Twelve suction cups, each 62 × 66 mm, hang from this part under a robot's gripper, and air passes through it from each cup to an ejector above. From its centre, the six ejectors have two ports each, at x −70, 0 and 70 and y ±37.5 and ±112.5 mm, sealed by 16 mm O-rings in their undersides; twelve M6 screws from below, 20 mm to either side of each ejector's middle (y ±75), clamp it. Each cup comes with a hollow M12 screw that reaches 12.8 mm past the cup and may pull with 230 N; the whole must fit on a carton top of 350 × 250 mm between neighbours, and 300 a year are needed.

Each port gets a tapped M12 through-hole, so the hollow screw holds the cup and carries its air, and no channels are drilled sideways. The pitch of 70 × 75 mm leaves 8 and 9 mm between the cups. The plate comes to 210 × 300 mm, well inside the smallest carton.

Thickness follows from the screws. At 15 mm, the hollow screw stops 2 mm short of the ejector. The M6 heads are sunk 9 mm between the cups, which leaves 6 mm of metal under them and keeps them 3 mm below the surface, away from the cartons.

It is laser-cut from 6061 plate, counterbored on the mill, then drilled and tapped in a jig. The upper face seals against the O-rings, so the plate is anodised: that film is thin and hard, and leaves face and threads true.

CAD program (CadQuery, mm):

```python
"""Cup plate. x and y run from its centre; z runs down from the robot's tool flange, so the upper face, under the ejectors, is at 211 and the cups' face at 226."""

import cadquery as cq

CLEAR = {3: 3.4, 4: 4.5, 5: 5.5, 6: 6.6, 8: 9, 10: 11, 12: 13.5, 16: 18}


def moved_by(spots, by):
    return [(u + by[0], v + by[1]) for u, v in spots]


EJECTOR_Z = 211
CUP_PLATE_Z = 226
EJECTOR_HEADS = 217
ZONES = [(x, y) for y in (75, -75) for x in (-70, 0, 70)]
ZONE_SCREWS = [(-20, 0), (20, 0)]
ZONE_PORTS = [(0, -37.5), (0, 37.5)]
EJECTOR_SCREWS, CUPS = ([spot for zone in ZONES for spot in moved_by(spots, zone)] for spots in (ZONE_SCREWS, ZONE_PORTS))

result = (
    cq.Workplane("XY", origin=(0, 0, EJECTOR_Z))
    .rect(210, 300)
    .extrude(CUP_PLATE_Z - EJECTOR_Z)
    .edges("|Z")
    .fillet(12)
    # cups
    .faces(">Z")
    .workplane(origin=(0, 0, CUP_PLATE_Z))
    .pushPoints(CUPS)
    .hole(12)
    # ejector screws and heads
    .faces(">Z")
    .workplane(origin=(0, 0, CUP_PLATE_Z))
    .pushPoints(EJECTOR_SCREWS)
    .cboreHole(CLEAR[6], 11, CUP_PLATE_Z - EJECTOR_HEADS)
)
```
